- Gives thread to the screws that join a top beam to a column on a carton taping machine.
- Datum: midway between the two screws, on the inner face of the column's wall.
- Two M8 x 16 screws, level and 32 mm apart, come from outside through a 1.6 mm washer, the beam's 3 mm flange and the column's 3 mm wall.
- The beam's top sheet, mild steel, closes the column like a lid. Its underside lies 31 mm above the datum. Once it is on, the inside can be reached only from the bed's side, through an 81 mm slot between the column's two 22 mm lips.
- The beam is lowered over the column, so anything inside must pass the wall freely.
- Room inside the column: 75 mm in the direction of the screw spacing.
- Load: 440 N sideways across the pair of screws.
- 800 a year.

With the column shut by its own lid, loose nuts would have to be held blind, through the slot and behind a lip; it is better that the thread arrives with the beam. I make a flat strip that is welded to the underside of the beam's top sheet and hangs into the column. It stands 0.2 mm off the wall so that it drops in freely, and the screws then pull beam, wall and strip together.

It is laser-cut from 7.94 mm S235 and tapped M8 twice, so the thread is about one screw diameter long. The 16 mm screw just reaches through it.

The strip is 52 mm wide, with 10 mm beyond each thread's centre and 12 mm below. Its lower corners are rounded to 3 mm. For 440 N, a clamp force of 1.5 kN a screw is enough at a friction of 0.15, far below what M8 gives.

The part in build123d (millimetres):

```python
"""Nut strip. Origin: midway between the threads, on the face toward the column's wall, so 0.2 inside the brief's datum; +x runs into the column and +z up."""

from build123d import *

X = Vector(1, 0, 0)
Z = Vector(0, 0, 1)
NEAR, FAR = SIDES = (-1, 1)
FRAME = 3.04
HEAVY = 7.94
BEAM_TOP = 1364
BEAM_SCREW_YS = (346, 378)
BEAM_SCREW_Z = 1330


def aim(point, way=Z, across=None):
    """A place at the point whose z axis runs along the way."""
    return Plane(origin=Vector(point), x_dir=across, z_dir=Vector(way)).location


def pegs(starts, way, d, length, mode=Mode.ADD):
    with Locations(*[aim(start, way) for start in starts]):
        Cylinder(d / 2, length, align=(Align.CENTER, Align.CENTER, Align.MIN), mode=mode)


def holes(starts, way, d, depth):
    pegs(starts, way, d, depth, Mode.SUBTRACT)


def outline(*corners):
    """A face through corners (x, y), or (x, y, radius) where they are rounded."""
    with BuildSketch() as face:
        area = sum(a[0] * b[1] - b[0] * a[1] for a, b in zip(corners, corners[1:] + corners[:1]))
        Polygon(*[corner[:2] for corner in corners[:: 1 if area > 0 else -1]], align=None)
        for x, y, radius in (corner for corner in corners if len(corner) > 2):
            fillet(face.vertices().sort_by_distance((x, y, 0))[0], radius)
    return face.sketch


def along_x(section, x0, x1, mode=Mode.ADD):
    """Extrudes a section drawn in (y, z)."""
    extrude(Plane.YZ.offset(x0) * section, amount=x1 - x0, dir=X, mode=mode)


half, top = (BEAM_SCREW_YS[1] - BEAM_SCREW_YS[0]) / 2, BEAM_TOP - FRAME - BEAM_SCREW_Z
with BuildPart() as strip:
    along_x(outline((-half - 10, -12, 3), (half + 10, -12, 3), (half + 10, top), (-half - 10, top)), 0, HEAVY)
    holes([(0, s * half, 0) for s in SIDES], X, 8, HEAVY)

result = strip.part
```
